The load well of a drone is a drum rolled from thin sheet, 276 mm outside and 354 mm high, whose edges meet with a gap of about 0.5 mm. This part closes that gap over the drum's height and ties the edges together, while the inside stays smooth for a store that slides through. A rubber seal grips the top 6 mm of the drum's rim on both faces. Two hub plates surround the drum, 216 and 266 mm above its lower edge; at the seam each has a notch 17 mm wide that reaches 0.96 mm beyond the drum's surface. Rain and hose drift must not get through. One is used per aircraft, 100 a year.

Since the inside has to stay smooth, the joint goes outside as a bonded strap. The notches allow less than 1 mm of thickness, so I use 0.76 mm 5052-H32 sheet. That leaves 0.2 mm for the adhesive and the play together, so the film is kept to 0.1 mm and the strip passes with 0.1 mm to spare. The sheet rolls without cracking.

The strip is laser-cut and rolled to an inside radius of 138 mm, so that it lies on the drum with an even film of adhesive. At 16 mm wide it fits the 17 mm notch and overlaps each side of the seam by about 7.8 mm. Over its length that is some 2,700 mm² of bond a side.

It is 348 mm long: from the drum's lower edge up to the seal, and no further, because the seal needs the bare rim. The long outer edges are broken by 0.2 mm before anodising.

The model, in OpenSCAD:

```openscad
// Seam strip.

$fn = 720;

DRUM_D = 276;
DRUM_T = 0.76;
DRUM_TOP = 767;
STRIP_W = 16;
SEAL_GRIP = 6;
RING_TOP = 413;
STRIP_ARC = STRIP_W / (DRUM_D / 2) * 180 / PI;
inner_r = DRUM_D / 2;
height = DRUM_TOP - SEAL_GRIP - RING_TOP;

module shell(arc) {
    rotate_extrude(angle = arc)
        translate([inner_r, 0])
            square([DRUM_T, height]);
}

shell(STRIP_ARC);
```
